- The fixed axle of a conveyor's tail pulley; it also slides to tension the belt.
- Datum: the pulley's middle plane. Everything is alike on both sides.
- Ball bearings 20 x 42 x 12 mm sit in the pulley from 88 to 100 mm. Their inner rings stand still on the axle and need slight end float.
- Side plates from 103 to 108 mm have slots 20.2 mm high, along which the axle moves 60 mm.
- An M8 screw at 132 mm each side pulls the axle along the slots.
- Belt load: allow 2 kN across the axle.
- Paper dust; three per machine, 30 a year.

The axle does not turn, so it needs accurate seats but no hardening. It is turned from bright C45 bar, one end after the other, and oiled.

Between the bearings it is 24 mm thick, which forms a shoulder for each inner ring. The seats are 19.99 mm, a close sliding fit, so the bearings slide onto the axle. A circlip groove outside each seat holds the ring with 0.3 mm of float on either side.

The ends drop to 19.8 mm, leaving 0.4 mm in the slots. They run to 144 mm, 12 mm past the tension screws, whose M8 threads are tapped across the axle.

The shoulder and the groove are the weak places. Each screw holds 1 kN, 38 mm from the bearing's middle, so at the shoulder 38 N m on 784 mm³ gives some 48 MPa before the notch effect, modest for C45. The groove sees about as much.

The part in CadQuery (millimetres):

```python
"""Tail axle."""

import cadquery as cq

PULLEY_L = 200
BED_W = 206
TENSION_X = BED_W / 2 + 29
AXLE_L, AXLE_D, AXLE_SEAT, AXLE_END, END_FLOAT = 288, 24, 19.99, 19.8, 0.3
CLIP_Z, SHOULDER_Z = PULLEY_L / 2 + END_FLOAT, PULLEY_L / 2 - END_FLOAT
BEARING = (20, 42, 12)
CLIP_GROOVE = (19, 1.3)  # DIN 471, 20 x 1.2


def both_ends(half):
    """A turned profile that is alike on both sides of z = 0."""
    return half + [(r, -z) for r, z in half[::-1]]


AXLE_PROFILE = [(AXLE_END / 2 - 1, AXLE_L / 2), (AXLE_END / 2, AXLE_L / 2 - 1), (AXLE_END / 2, PULLEY_L / 2 + 4), (AXLE_SEAT / 2, PULLEY_L / 2 + 3),
                (AXLE_SEAT / 2, SHOULDER_Z - BEARING[2]), (AXLE_D / 2, SHOULDER_Z - BEARING[2])]  # from the end inward; 20 g6 under the standing ring

axle = (
    cq.Workplane("XZ")
    .polyline(both_ends([(0, AXLE_L / 2), *AXLE_PROFILE]))
    .close()
    .revolve(360, (0, 0), (0, 1))
)

groove = (
    cq.Workplane("XY", origin=(0, 0, CLIP_Z))
    .circle(AXLE_D)
    .circle(CLIP_GROOVE[0] / 2)
    .extrude(CLIP_GROOVE[1])
)
axle = axle.cut(groove).cut(groove.mirror("XY"))

result = (
    axle.copyWorkplane(cq.Workplane("YZ", origin=(AXLE_D / 2, 0, 0)))
    .pushPoints([(0, -TENSION_X), (0, TENSION_X)])
    .hole(8, AXLE_D)
)
```
